Keep an aluminium piston from touching the barrel of a small air cylinder.

- Barrel: 40 mm bore, hard anodised, lightly greased.
- Piston: 39.5 mm across, in one piece. The groove for this part has a 37 mm root and is 8 mm long. A magnet ring lies beneath, just below the root.
- Side load: about 30 N with the rod fully out.
- Slides 50 mm back and forth at up to 500 mm/s.
- 5 to 50 °C, filtered air.
- It doesn't have to seal.
- 3,000 a year.

The groove is closed on both sides, so the ring must open to pass over 39.5 mm. I split it with a gap that runs from 1.7 to 2 mm. The gap also takes up heat: acetal grows about 0.6 mm round the ring over 45 degrees.

Acetal slides well on an anodised bore with little grease. The load is small: 30 N on 40 x 7.8 mm is 0.1 MPa. The ring is 7.8 long for 0.2 of end play and 1.4 thick. Its largest diameter is 39.94, so it meets the barrel well before the piston does.

It is injection moulded to size, gated opposite the gap. Inside and outside lean the same way by half a degree, which lets it leave the mould and keeps the wall even.

The model, in CadQuery:

```python
"""Wear ring."""

import math
import cadquery as cq

BORE = 40
WEAR_GROOVE = (37, 2, 10)
WEAR_L, WEAR_GAP = 7.8, 2
DRAFT = 0.5


def lean(height, angle):
    return height * math.tan(math.radians(angle))


inner, outer, slope = WEAR_GROOVE[0] / 2, BORE / 2 - 0.03, lean(WEAR_L, DRAFT)
ring = (
    cq.Workplane("XZ")
    .polyline([(inner + slope, 0), (outer, 0), (outer - slope, WEAR_L), (inner, WEAR_L)])
    .close()
    .revolve(360, (0, 0), (0, 1))
)

gap_top = WEAR_GAP / 2
gap_bottom = gap_top - lean(WEAR_L, 1)
gap = (
    cq.Workplane("YZ")
    .polyline([(-gap_bottom, 0), (gap_bottom, 0), (gap_top, WEAR_L), (-gap_top, WEAR_L)])
    .close()
    .extrude(BORE)
)

result = ring.cut(gap)
```
